Design the enclosure that keeps a small gear motor dry inside a box full of glycerine, 0.3 m down (3.7 kPa).

Datum is the gearbox's front face, z toward the shaft. The motor is 12 × 10 mm and 24 mm long; its solder tags and a capacitor reach z −29.5. On the shaft sits a 6.5 mm hub that turns at 100 rpm, with a 5 × 1 mm O-ring in a 5 mm groove at z 5.6. A rotating collar begins at z 8.0, so stay below it. From z 1.4 to 8 the box offers a 9.4 mm round bore for whatever surrounds the hub. From z −0.4 to 1.4 it has a recess of 15.1 × 13.1 mm, the longer side along the motor's 12 mm, which keeps the enclosure from turning. Behind that, there is room for 18 × 18 mm round the shaft's axis.

The motor goes in from the tag end, which a separate lid closes at z −30. Two 1 mm leads must leave sideways near the tags. Yearly need: three.

A filament print would seep, so this is printed in resin, mouth down. The cavity is 12.3 × 10.3 mm, 0.15 mm a side round the motor, with 1.2 mm walls; 3.7 kPa asks for no more. Outside, that makes 14.7 × 12.7 mm, which leaves 0.2 mm a side in the box's recess.

The seal decides the neck. Its bore is reamed to 6.7 mm, which leaves (6.7 − 5) / 2 = 0.85 mm for a 1 mm cord: 15% squeeze. The hub still clears it by 0.1 mm a side. The neck is 9 mm outside, to fit the 9.4 mm bore, and ends at z 7.8, short of the collar.

The hub and its ring enter from inside as the can slides over the motor, so the bore starts with a gentle taper, 0.9 mm long. Two 1.2 mm holes at z −26.5 pass the leads, one on each side, and are potted. A chamfer round the mouth leads the motor in.

CAD program (CadQuery, mm):

```python
"""Motor can. The seat of the gearbox's face lies on z = 0."""

import cadquery as cq

LEAD_IN = 0.3  # chamfer at the cavity's mouth, and depth of the bore's taper
MOTOR_W = 12
MOTOR_H = 10
MOTOR_Z = 41  # the gearbox's face as a height in the robot, like LEAD_Z; only their difference counts here
MOTOR_PLAY, CAN_WALL, CAN_DEPTH = 0.15, 1.2, 30
CAN_IN = MOTOR_W + 2 * MOTOR_PLAY, MOTOR_H + 2 * MOTOR_PLAY
CAN_OUT = CAN_IN[0] + 2 * CAN_WALL, CAN_IN[1] + 2 * CAN_WALL
GLAND_D, GLAND_BORE, GLAND_H = 9, 6.7, 7.8  # the neck in which the seal runs
LEAD_HOLE = 1.2
LEAD_Z = 14.5

mouth = cq.Workplane("XY", origin=(0, 0, -CAN_DEPTH))

can = mouth.rect(*CAN_OUT).extrude(CAN_DEPTH + CAN_WALL).edges("|Z").fillet(CAN_WALL)
can = can.union(cq.Workplane("XY").circle(GLAND_D / 2).extrude(GLAND_H))
can = can.cut(mouth.rect(*CAN_IN).extrude(CAN_DEPTH))
can = can.cut(mouth.rect(*[size + 2 * LEAD_IN for size in CAN_IN]).extrude(LEAD_IN, taper=45))
can = can.cut(cq.Workplane("XY").circle(GLAND_BORE / 2).extrude(GLAND_H))
can = can.cut(
    cq.Workplane(obj=cq.Solid.makeCone(GLAND_BORE / 2 + LEAD_IN, GLAND_BORE / 2, 3 * LEAD_IN))
)  # a gentle lead-in for the O-ring
can = can.cut(
    cq.Workplane("YZ", origin=(0, 0, LEAD_Z - MOTOR_Z))
    .circle(LEAD_HOLE / 2)
    .extrude(CAN_OUT[0] / 2, both=True)
)

result = can
```
